- The top of a small hand-held control box. It carries the driver's two lever switches and a speed knob between them.
- Box: 126 mm wide and 72 deep, lid included. Its two end walls hold the lid up; the back wall ends 1.5 mm lower, and the front is open.
- Datum: the middle of the lid's top. The three controls sit in a row across the width, at −32, 0 and 32 mm, each on a 6 mm threaded barrel held by a nut.
- The back wall has two pilot holes for 2.9 mm tapping screws, at ±48 mm and 9 mm below the top. A stop button's collar on that wall begins 16 mm below the top.
- Load: a firm thumb, 50 N, anywhere on top.
- Held in the hand for long spells, so light, with no sharp corners. 60 a year.

A flat top with one folded lip is enough, because the box already has its walls. It is laser-cut from 1.5 mm aluminium 5052-H32, which is light and folds without cracking at a 1.5 mm inside radius.

The top is 126 x 72 mm. Three 6.2 mm holes, 32 mm apart, take the controls' barrels. A 50 N thumb at the middle of the 123 mm between the end walls bends it with 1.5 N m. On the 24.7 mm³ left beside the middle hole that is 62 MPa, far below yield, even without the lip's help.

The lip hangs 14 mm down outside the back wall and stops 2 mm above the button's collar. Two 3.4 mm holes in it, 9 mm below the top, let the tapping screws through to the back wall. So both screws go in from behind, and the top carries only controls.

After cutting it is tumbled to take off the edges, then powder-coated. But tumbling does not round a square corner, and a plain outline has four: two at the front of the top and two at the foot of the lip, which would miss the need for no sharp corners. So the laser cuts the lip's two to a 3 mm radius and the front two to 1.5 mm. Under each front corner the end wall's own square corner then stands out by 0.6 mm, so the box's designer is asked to round the upper front corner of both end walls to 1.5 mm too.

CAD program (build123d, mm):

```python
"""Hand box lid. Upside down, as it is folded."""

from build123d import *

SIDES = (-1, 1)
CLEAR = {3: 3.4, 4: 4.5, 5: 5.5, 6: 6.6, 8: 9, 10: 11, 12: 13.5}
HAND_BOX, HAND_T, HAND_LIP = (126, 72, 42), 1.5, 14
HAND_SCREW_X = 48
HAND_SCREW_DROP = 9
TOGGLE_X = 32
TOGGLE_HOLE = 6.2
LIP_R, FRONT_R = 3, 1.5  # corners that the hand meets


def folded(width, depth, thickness, radius, legs=(True, True)):
    """The section of a channel or an angle: its back lies on y = 0, its legs rise to depth."""
    with BuildSketch() as section:
        for inset, mode in ((0, Mode.ADD), (thickness, Mode.SUBTRACT)):
            left, right = (way * (width / 2 - inset if leg else width) for way, leg in zip(SIDES, legs))
            with Locations(((left + right) / 2, inset + depth)):
                RectangleRounded(right - left, 2 * depth, radius + thickness - inset, mode=mode)
        Rectangle(width, depth, align=(Align.CENTER, Align.MIN), mode=Mode.INTERSECT)
    return section.sketch


with BuildPart() as part:
    with BuildSketch(Plane.YZ):
        add(folded(HAND_BOX[1], HAND_LIP, HAND_T, HAND_T, legs=(False, True)))
    extrude(amount=HAND_BOX[0] / 2, both=True)
    with GridLocations(TOGGLE_X, 0, 3, 1):
        Hole(TOGGLE_HOLE / 2)
    with BuildSketch(Plane.XZ):
        with Locations(*((side * HAND_SCREW_X, HAND_SCREW_DROP) for side in SIDES)):
            Circle(CLEAR[3] / 2)
    extrude(amount=-HAND_BOX[1], mode=Mode.SUBTRACT)
    fillet(part.edges().filter_by(Axis.Y).group_by(Axis.Z)[-1], LIP_R)
    fillet(part.edges().filter_by(Axis.Z).group_by(Axis.Y)[0], FRONT_R)

result = part.part
```
